The body of a pneumatic cutter guides the piston and carries two crossed jaws. Distances are measured back from the jaw pivot.
- It is held anywhere along its length in a 56 mm clamp ring, and turned by oily hands.
- The jaws, 17 mm thick together, enter from the front. Their tails spread 38 mm.
- The pivot pin is 4.95 mm. Its head seats on one of two faces 33 mm apart; its nut and washer stop on the pin's own shoulder, 0.2 mm clear of the other, so that the slot is not drawn shut.
- The piston's lands are 49.85 mm across. Their front is at 105 mm at rest and 66 mm after the stroke, and must be stopped 5.5 mm further on.
- The return spring is 45.5 mm outside, swells by 1 mm, and ends at 29 mm.
- The cap has an M52 × 1 spigot 12 mm long, its shoulder at 137 mm, and an O-ring that needs a 52.6 mm seat.
- Air is at 6 bar; the jaws pull on the pin with 1,180 N.
- 1,500 a year.

Nearly everything here is round about one axis, so the body is turned from 6061-T6, fine bored to 50 mm, milled at the nose and anodised.

The wall is 3 mm. Pressure stresses it to only 0.6 × 25 / 3 = 5 MPa; the clamp's squeeze matters more. It is thinnest, 1.7 mm, at the cap's seal seat.

Ahead of the stroke the bore steps down to 48 mm, which stops the piston. A 46.5 mm recess centres the spring and leaves it room to swell.

The jaws run in a 17.1 mm slot with a chamfered mouth. Behind it a pocket 43.5 mm wide lets the tails spread. Two scallops form the flat cheeks for pin head and nut. Each cheek is about 8 mm thick, so the pin bears with 1,180 / (2 × 5 × 8) = 15 MPa.

Two knurled bands give grip. Their crests stay 0.1 mm under the surface, to pass the clamp ring.

CAD program (build123d, mm):

```python
"""Body 56."""

import math
from types import SimpleNamespace
from build123d import *

FIT = 0.05  # off a shaft that turns or is pinched
SLIP = 0.1  # off a shaft whose seat has no slit
LEAD = 0.5  # lead-in chamfers
DRILL_POINT = 118
COVE_R = 10
KNURL_DEPTH, KNURL_SUNK, KNURL_ROOT, KNURL_PITCH = 0.3, 0.1, 0.1, 2  # rolled diamond knurl; its crests stay under the barrel, to pass the clamp
EDGE_BREAK = 0.3
PIN_D = 5
PIN_FLOAT = 0.2  # the nut is run tight against the pin's shoulder, which stands so far out of the cheek that the slot is never drawn shut
SIDE_PLAY = 0.1  # jaws in the nose slot
CONE_ANGLE = 11.5
CONE_SPARE = 2
CROWN_SPARE = 3
STOP_STEP = 1  # the piston's own stop in the bore; it lies "reserve" past the shut jaws, for their flex and for regrinding
SPRING_PLAY, SPRING_RECESS = 1, 4  # the return spring is centred by a recess and by the skirt, and stays off the ring's track
POCKET_PLAY = 1
BEVEL_START = 2.5
SEAL_SEAT_L, RELIEF_W, RELIEF_DEPTH = 3, 2, 0.15
BOSS_GAP = 1.5
NUT_H = 5
SOCKET_DEPTH = 11
N56 = SimpleNamespace(
    name="56", barrel=56, front=-10, front_d=27, nose_end=29, nose_r=78, seam=137,
    knurls=(52, 108.5), knurl_w=8, knurl_teeth=90,
    cheeks=33, cove_x=15, slot_end=16, nut_groove=None, pin_side=1, pin_proud=1.4,
    bore=50, pilot_d=25, throat_d=40, throat_x=26, seat_x=29, pocket_w=43.5, pocket_r=4.2, thread=52, seal_d=52.6,
    cap_l=21, flats=46, flats_l=14, port_x=8.5,
    spigot_l=12, hollow_d=42, mount=6, mount_pitch=40, mount_depth=12,
    thick=17, wide=35, hub=36, shank=13, opening=7.5, tip=61, tip_w=10.5, taper_x=44, crank=33, crank_angle=25,
    step=((24, 4.2), (44, 7.5), (61, 5.8)), lap_gap=0.6, lap_half=19, lap_angle=20, gullet_r=4, gullet_depth=1,
    lap_r=2.5, lap_sink=0.75,
    bevel_w=3, bevel_angle=37, cove=((8.2, 4.4), (11.4, 10.2)), rim_lean=12,
    touch_x=78.5, tail_r=6, tail_gap=1.5, crown_r=25,
    bush_d=10.5, bush_seat=9, bush_head=14, bush_head_h=2.5,
    spring_x=25, spring_reach=11.5,
    jaw_spring=SimpleNamespace(outer=7, wire=0.8, coils=14, free=29.5),  # 8 to 17 N, 300 to 610 MPa
    stroke=39, reserve=5.5, cone_x=81, mouth_angle=21, knee_r=60, skirt_d=38.5, rim_l=10, band_d=34, band_l=8, cone_press=0.06,
    lands_l=20, boss_d=34, well_d=28,
    spring=SimpleNamespace(outer=45.5, wire=2.8, coils=6, free=132),  # 75 to 127 N; it swells by 1 at most
    clamp_af=69, clamp_t=25, clamp_top=38.5, clamp_bottom=31.5, clamp_ridge=9, slit=1,
    screw=5, screw_l=20, screw_z=33, screw_seat=10.5, spot_d=10, stem_d=20 - FIT, stem_end=73.5,
    newtons=1178, cut_newtons=2744,
)
N45 = SimpleNamespace(
    name="45", barrel=45, front=-8.5, front_d=23.5, nose_end=26, nose_r=61, seam=103.5,
    knurls=(38.5, 82), knurl_w=6, knurl_teeth=72,
    cheeks=27, cove_x=11.5, slot_end=13.5, nut_groove=SimpleNamespace(wide=7.5, floor=11.2, end=7), pin_side=-1, pin_proud=0.7,
    bore=40, pilot_d=20, throat_d=32, throat_x=20.5, seat_x=23.5, pocket_w=34.5, pocket_r=3.2, thread=42, seal_d=42.6,
    cap_l=19.5, flats=38, flats_l=13, port_x=8,
    spigot_l=10, hollow_d=32, mount=5, mount_pitch=30, mount_depth=10,
    thick=12, wide=28, hub=28, shank=11, opening=9, tip=43, tip_w=3, taper_x=19, crank=30.5, crank_angle=40,
    step=None, lap_gap=0.6, lap_half=8.5, lap_angle=0, gullet_r=2.5, gullet_depth=1.7,
    lap_r=2, lap_sink=0.85,
    bevel_w=2.5, bevel_angle=45, cove=((7, 5.3), (9.3, 9.5)), rim_lean=12,
    touch_x=58.5, tail_r=4.5, tail_gap=1.2, crown_r=18,
    bush_d=9.5, bush_seat=8, bush_head=12, bush_head_h=2,
    spring_x=19.5, spring_reach=10,
    jaw_spring=SimpleNamespace(outer=5.5, wire=0.6, coils=15, free=25),  # 4 to 9 N, 250 to 580 MPa
    stroke=28.5, reserve=4.5, cone_x=61, mouth_angle=24, knee_r=30, skirt_d=30.5, rim_l=7, band_d=26.5, band_l=6, cone_press=0.05,
    lands_l=16, boss_d=26, well_d=20,
    spring=SimpleNamespace(outer=36, wire=2.2, coils=5, free=98),  # 54 to 90 N; it swells by 1 at most
    clamp_af=53, clamp_t=21, clamp_top=31, clamp_bottom=25.5, clamp_ridge=6, slit=2,
    screw=4, screw_l=16, screw_z=26.5, screw_seat=7.5, spot_d=8, stem_d=20 - SLIP, stem_end=45 + SOCKET_DEPTH,
    newtons=754, cut_newtons=1372,
)
WASHER_H = 0.8  # ISO 7089 M4
LOCK_WASHER_H = 1.2
LOW_BASE_T = 13
POST_L, POST_LIFT, FLANGE_T, EAR_Z = 150, 1, 3.5, 14
LINK_STEM = 27.5
TILT = 20.5
STEM_SWIVEL = 14.5
BARREL_Z = 51.5
BARREL_X = 82.5
BARREL_ROLL = 8
CAP_ROLL = 25
LOW_PLACE, LOW_YAW, LOW_SWIVEL, LOW_BARREL_X, LOW_CAP_ROLL = (44.5, -83.5), -23, 51, 59.5, 187


def sin(angle):
    return math.sin(math.radians(angle))


def cos(angle):
    return math.cos(math.radians(angle))


def tan(angle):
    return math.tan(math.radians(angle))


def point_depth(d, angle=DRILL_POINT):
    return d / 2 / tan(angle / 2)


for n in (N56, N45):
    n.radius = (n.barrel - FIT) / 2
    n.slot = n.thick + SIDE_PLAY
    n.pilot_x = n.throat_x - (n.throat_d - n.pilot_d) / 2
    n.piston_x = n.seam - n.spigot_l  # the piston's back, at rest on the cap
    n.boss_l = n.spigot_l - BOSS_GAP
    n.spring_l = n.piston_x - n.lands_l - n.seat_x
    n.stop_x = n.piston_x - n.lands_l - n.stroke - n.reserve
    # The centre of a tail's crown, with the jaws shut and open; the two slopes inside the piston's mouth touch the crown there
    n.crown_x, n.crown_y = n.touch_x - n.crown_r * sin(CONE_ANGLE), n.tail_gap + n.tail_r - n.crown_r * cos(CONE_ANGLE)
    open_x, open_y = n.crown_x * cos(n.opening) - n.crown_y * sin(n.opening), n.crown_x * sin(n.opening) + n.crown_y * cos(n.opening)
    n.crown_end = n.mouth_angle + n.opening + CROWN_SPARE
    n.mouth_r = open_y + n.crown_r / cos(n.mouth_angle) + (open_x - n.cone_x) * tan(n.mouth_angle)
    n.cone_l = n.touch_x + n.stroke + n.reserve + CONE_SPARE - n.cone_x
    n.end_r = n.tail_gap + n.tail_r - (n.reserve + CONE_SPARE) * tan(CONE_ANGLE)
    n.knee_x = (n.mouth_r - n.end_r - n.cone_l * tan(CONE_ANGLE)) / (tan(n.mouth_angle) - tan(CONE_ANGLE))
    n.pocket_d = n.jaw_spring.outer + POCKET_PLAY
    n.edge_x = n.crank + BEVEL_START * cos(n.crank_angle)  # where the edge begins, and the rated force is given
    # The centre of the gullet, which runs into the hub without a corner; the land begins at its rim
    n.gullet_y = n.gullet_r - n.gullet_depth
    n.gullet_x = math.sqrt((n.hub / 2 + n.gullet_r) ** 2 - n.gullet_y ** 2)
    n.land_x = n.gullet_x + math.sqrt(n.gullet_r ** 2 - n.gullet_y ** 2)
    # The middles of the reliefs along the lap's round and straight walls
    n.relief_ring, n.relief_band = n.hub / 2 + n.lap_gap - n.lap_r, n.lap_half - n.lap_r
    n.clamp_side = n.clamp_af / 2 * tan(22.5)
    n.washer_z = (n.nut_groove.floor if n.nut_groove else n.cheeks / 2) + PIN_FLOAT
    n.nut_z = n.washer_z + (LOCK_WASHER_H if n.nut_groove else WASHER_H)
    n.shank_l = n.cheeks / 2 + n.washer_z
    n.pin_l = round(n.cheeks / 2 + n.nut_z + NUT_H + n.pin_proud, 1)


def half_section(points, plane=Plane.XY):
    with BuildSketch(plane) as section:
        with BuildLine():
            Polyline(*points, close=True)
        make_face()
    return section.sketch


def bore_outline(n):
    """The inside of the body from its mouth forward, as (x, radius): seal seat, thread, relief, fine-bored cylinder, stop, spring room, recess, throat."""
    seat, thread, relief, bore = n.seal_d / 2, n.thread / 2, n.thread / 2 + RELIEF_DEPTH, n.bore / 2
    relief_x, room, recess, recess_x = n.piston_x - 1, bore - STOP_STEP, (n.spring.outer + SPRING_PLAY) / 2, n.seat_x + SPRING_RECESS
    return [
        (n.seam, seat + LEAD * tan(30)), (n.seam - LEAD, seat), (n.seam - SEAL_SEAT_L, seat), (n.seam - SEAL_SEAT_L - seat + thread, thread),
        (relief_x, thread), (relief_x, relief), (relief_x - RELIEF_W, relief), (relief_x - RELIEF_W, bore + LEAD), (relief_x - RELIEF_W - LEAD / tan(20), bore),
        (n.stop_x + STOP_STEP, bore), (n.stop_x, room), (recess_x + (room - recess) / tan(20), room), (recess_x, recess),
        (n.seat_x, recess), (n.seat_x, n.throat_d / 2), (n.throat_x, n.throat_d / 2), (n.pilot_x, n.pilot_d / 2),
    ]


def diamond(n):
    """One point of the knurl, standing on the floor of its band at +Y."""
    side, foot = (KNURL_PITCH - KNURL_ROOT) * cos(45), n.radius - KNURL_DEPTH - FIT
    with BuildPart() as point:
        with Locations(Pos(0, foot, 0) * Rot(0, 45, 0)):
            Wedge(side, n.radius - KNURL_SUNK - foot, side, *[side / 2] * 4, align=(Align.CENTER, Align.MIN, Align.CENTER))
    return point.part


FLIPPED = Rot(180, 0, 0)
LINK = Pos(0, 0, POST_LIFT + POST_L + FLANGE_T + EAR_Z) * Rot(0, -TILT, 0)
LOW_BASE = Pos(*LOW_PLACE, 0) * Rot(0, 0, LOW_YAW)
N56.clamp = LINK * Pos(LINK_STEM, 0, BARREL_Z) * Rot(0, 0, STEM_SWIVEL)
N56.frame = N56.clamp * Rot(BARREL_ROLL, 0, 0) * Pos(-BARREL_X, 0, 0)
N56.cap = N56.frame * Pos(N56.seam, 0, 0) * Rot(CAP_ROLL, 0, 0)
N56.pin = N56.frame
N45.clamp = LOW_BASE * Pos(0, 0, LOW_BASE_T - SOCKET_DEPTH + N45.stem_end) * Rot(0, 0, LOW_SWIVEL + 180)
N45.frame = N45.clamp * Rot(0, 0, 180) * Pos(-LOW_BARREL_X, 0, 0)
N45.cap = N45.frame * Pos(N45.seam, 0, 0) * Rot(LOW_CAP_ROLL, 0, 0)
N45.pin = N45.frame * FLIPPED
big = N56
n = big

with BuildPart() as body:
    with BuildSketch():
        with BuildLine():
            RadiusArc((n.front, n.front_d / 2), (n.nose_end, n.radius), n.nose_r)
            Polyline((n.nose_end, n.radius), (n.seam - EDGE_BREAK, n.radius), (n.seam, n.radius - EDGE_BREAK), *bore_outline(n),
                     (n.pilot_x - point_depth(n.pilot_d), 0), (n.front, 0), (n.front, n.front_d / 2))
        make_face()
        with Locations(*[(x + n.knurl_w / 2, n.radius) for x in n.knurls]):
            Rectangle(n.knurl_w, 2 * KNURL_DEPTH, mode=Mode.SUBTRACT)
    revolve(axis=Axis.X)
    # Scallops
    with BuildSketch(Plane.XZ):
        with Locations(*[(n.cove_x + COVE_R - n.barrel / 2, side * (n.cheeks + n.barrel) / 2) for side in (1, -1)]):
            RectangleRounded(n.barrel, n.barrel, COVE_R)
    extrude(amount=n.barrel, both=True, mode=Mode.SUBTRACT)
    # Jaw slot with its lead-in, and the pocket behind it that lets the tails through
    with BuildSketch(Plane.YZ.offset(n.slot_end)):
        Rectangle(n.barrel, n.slot)
    extrude(amount=n.front - n.slot_end, mode=Mode.SUBTRACT)
    mouth = [(n.front, n.slot / 2 + LEAD), (n.front + LEAD, n.slot / 2), (n.front + LEAD, -n.slot / 2), (n.front, -n.slot / 2 - LEAD)]
    extrude(half_section(mouth, Plane.XZ), n.radius, both=True, mode=Mode.SUBTRACT)
    with BuildSketch(Plane.YZ.offset(n.slot_end)):
        RectangleRounded(n.pocket_w, n.slot, n.pocket_r)
    extrude(amount=n.throat_x - n.slot_end, mode=Mode.SUBTRACT)
    with Locations(Plane((0, 0, n.pin_side * n.cheeks / 2), z_dir=(0, 0, n.pin_side))):
        CounterSinkHole(PIN_D / 2, PIN_D / 2 + LEAD, n.barrel, 90)
    if n.nut_groove:
        with BuildSketch(Plane.XY.offset(n.nut_groove.floor)):
            with Locations((n.nut_groove.end - n.barrel / 2, 0)):
                SlotOverall(n.barrel, n.nut_groove.wide)
        extrude(amount=n.radius, mode=Mode.SUBTRACT)
    # Two knurled bands, in staggered rows
    rows = [(x + row * KNURL_PITCH / 2, row % 2 / 2) for x in n.knurls for row in range(1, 2 * n.knurl_w // KNURL_PITCH)]
    with Locations(*[Pos(x, 0, 0) * Rot((k + shift) * 360 / n.knurl_teeth, 0, 0) for x, shift in rows for k in range(n.knurl_teeth)]):
        add(diamond(n))

result = body.part
```
